We need the piece that closes a child's vest across the chest. It links each end of the chest strap to a fixed bar on the vest, and a parent must be able to open, close and adjust it by hand.

The bar is 11 mm wide and 3.5 mm thick with round edges. It stands 2 mm clear of the vest, between rails 26 mm apart. The chest strap is loop tape, 25 mm wide and 1.5 mm thick, and it runs off at 27° to the bar's face.

The weight of the arms pulls on the strap with 26 N. The closure must still hold when the vest is let out by 20 mm in all, and after the tape has worn. It is used indoors, over a shirt, with food about. Two per vest, 30 a year.

A buckle would be hard against the breastbone, so I use tape 25 mm wide, laser-cut to about 97 mm. One end is sewn to the back of the chest strap. The tape passes under the bar, folds round it and comes back over the strap.

Hooks and loops are on the same face, so the free leg closes both on the loop strap and on the tab itself. The fold halves the pull on the closure. With a lap of about 27 × 25 mm and worn tape at 0.07 N/mm², one leg holds 47 N and the pair about 90 N, against 26. Let out by 20 mm, it still holds about 55 N.

Both legs bend by 27° at a radius of 10 mm, so that they lie flat on the strap. The free end is cut to a point 9 mm deep. At 1.5 mm the tape passes the 2 mm slot.

The part in CadQuery (millimetres):

```python
"""Strap tab. Tape with hooks and loops on the same face, so that it closes on the chest strap and on itself. The fold halves the pull on the lap of 27 x 25:
worn down to 0.07 N/mm2 it holds 90 N against the 26 of the arms' weight, and 55 with the vest let out by 20."""

import math
import cadquery as cq

PLAY = 0.5  # by which the cut at the free end goes deeper than the tape
CHEST_TURN, CHEST_SLOPE, CHEST_LEAN = 26, 12, 27
WEB_W, WEB_T = 25, 1.5
KEEPER_SLOT = 2
KEEPER_L = 11
KEEPER_R = 1.75
WEB_CORNER, WEB_BEND_R, WEB_TIP, WEB_POINT, WEB_SEAM = 11.5, 10, 36, 9, 22

CHEST = cq.Plane(
    cq.Location((0, 0, 0), (0, 0, 1), CHEST_TURN)
    * cq.Location((0, 0, 0), (1, 0, 0), 90 - CHEST_SLOPE)
    * cq.Location((0, 0, 0), (0, 0, 1), -CHEST_LEAN)
)
KEEPER_TOP = KEEPER_SLOT + 2 * KEEPER_R

# Both legs bend into the plane of the chest strap, which lies between them.
bend = math.atan2(CHEST.zDir.x, CHEST.xDir.x)
fold = KEEPER_R - KEEPER_L / 2
rear = WEB_CORNER - WEB_BEND_R * math.tan(bend / 2)
front = rear - (2 * KEEPER_R * math.cos(bend) - WEB_T) / math.sin(bend)


def beyond_bend(y, z, radius, length):
    """The point at that length past a bend about (y, z)."""
    return (
        y + radius * math.sin(bend) + length * math.cos(bend),
        z + radius * math.cos(bend) - length * math.sin(bend),
    )


front_axis = (front, KEEPER_TOP - WEB_BEND_R)
rear_axis = (rear, KEEPER_SLOT - WEB_BEND_R)
front_outer = WEB_BEND_R + WEB_T
rear_outer = WEB_BEND_R - WEB_T
keeper_mid = KEEPER_SLOT + KEEPER_R
tip = beyond_bend(*front_axis, WEB_BEND_R, WEB_TIP)

# From the free tip round the keeper's bar to the sewn end, and back along the inner face
tab = (
    cq.Workplane("YZ")
    .moveTo(*beyond_bend(*front_axis, front_outer, WEB_TIP))
    .lineTo(*beyond_bend(*front_axis, front_outer, 0))
    .tangentArcPoint((front, KEEPER_TOP + WEB_T), relative=False)
    .lineTo(fold, KEEPER_TOP + WEB_T)
    .threePointArc((fold - KEEPER_R - WEB_T, keeper_mid), (fold, KEEPER_SLOT - WEB_T))
    .lineTo(rear, KEEPER_SLOT - WEB_T)
    .tangentArcPoint(beyond_bend(*rear_axis, rear_outer, 0), relative=False)
    .lineTo(*beyond_bend(*rear_axis, rear_outer, WEB_SEAM))
    .lineTo(*beyond_bend(*rear_axis, WEB_BEND_R, WEB_SEAM))
    .lineTo(*beyond_bend(*rear_axis, WEB_BEND_R, 0))
    .tangentArcPoint((rear, KEEPER_SLOT), relative=False)
    .lineTo(fold, KEEPER_SLOT)
    .threePointArc((fold - KEEPER_R, keeper_mid), (fold, KEEPER_TOP))
    .lineTo(front, KEEPER_TOP)
    .tangentArcPoint(beyond_bend(*front_axis, WEB_BEND_R, 0), relative=False)
    .lineTo(*tip)
    .close()
    .extrude(WEB_W / 2, both=True)
)

# What is cut off the free end, to leave a point.
tab_corners = (
    cq.Workplane(cq.Plane((0, *tip), (-1, 0, 0), (0, math.sin(bend), math.cos(bend))))
    .polyline([(0, 0), (WEB_W, 2 * WEB_POINT), (WEB_W, -1), (-WEB_W, -1), (-WEB_W, 2 * WEB_POINT)])
    .close()
    .extrude(WEB_T + PLAY, both=True)
)

result = tab.cut(tab_corners)
```
